Operators of a wafer scrubber carry cassettes to it in an open tray, and need a grip at each end of that tray, 80 a year in all. The grip sits on the level top edge of an upright end plate, 136 wide and 9.5 thick, which has three M4 threads in that edge, one in the middle and one 60 to each side. Cassettes go in from above between the two end plates, so the hand, gloved and about 90 across four fingers, must stay outside; tray and full cassette weigh about 3 kg, and one grip may for a moment take all 30 N.

A flat plate laid on the end plate's edge and reaching outward gives a grip without bends or welds. It is laser cut from 6.35 mm aluminium, drilled, rounded along its edges, and anodised black so that it doesn't mark gloves.

The finger slot is 98 x 22, enough for a gloved hand. It starts 8 outside the end plate, which leaves room for the fingertips. The bar beyond it is 13 wide and bears on the fingers with its flat face, 11 wide between the rounded edges. With 30 N in the middle of the 98 span it sees 30 x 98 / 4 / 85 mm³ = 9 MPa.

Lifting 41.5 out from the screws pries the plate up about the end plate's inner edge, only 4.8 behind them. That makes 30 x 46.3 / 4.8 = 290 N, shared by three M4 screws. The plate's corners are rounded to 6. Laser cutting leaves its edges square, and sharp enough to nick a glove or a finger, so round the slot and all round the outline they are rounded to 1, on both faces, before the plate is anodised.

The part in OpenSCAD (millimetres):

```openscad
// Tray handle.

$fn = 96;

QUARTER = 6.35;
CLEAR_M4 = 4.5;
TRAY_END = 136;
HANDLE_SCREWS = [-60, 0, 60];
EDGE = 1;  // radius of the edges, on both faces

eps = 0.01;

// The section of an edge that is rounded on both faces.
module rounded_edge(x) {
    hull()
        for (z = [EDGE, QUARTER - EDGE])
            translate([x, z])
                circle(r = EDGE, $fn = 24);
}

module plate(u, v, radius) {
    hull()
        for (x = [u[0] + radius, u[1] - radius], y = [v[0] + radius, v[1] - radius])
            translate([x, y, 0])
                rotate_extrude()
                    rounded_edge(radius - EDGE);
}

// Half the section of the slot, which widens by EDGE at both faces.
module half_slot(width) {
    difference() {
        translate([0, -eps])
            square([width / 2 + EDGE, QUARTER + 2 * eps]);
        rounded_edge(width / 2 + EDGE);
    }
}

// A slot along x. Each end brings one of its straight sides.
module slot(start, end, width) {
    for (half = [[start, 0], [end, 180]])
        translate([half[0][0], half[0][1], 0])
            rotate([0, 0, half[1]]) {
                rotate_extrude()
                    half_slot(width);
                rotate([90, 0, 90])
                    linear_extrude(end[0] - start[0])
                        half_slot(width);
            }
}

module drill(d, span, centres) {
    for (c = centres)
        translate([c[0], c[1], span[0] - eps])
            cylinder(d = d, h = span[1] - span[0] + 2 * eps);
}

difference() {
    plate([-(TRAY_END + 8) / 2, (TRAY_END + 8) / 2], [-8, 48], 6);

    slot([-38, 24], [38, 24], 22);

    drill(CLEAR_M4, [0, QUARTER], [for (x = HANDLE_SCREWS) [x, 0]]);
}
```
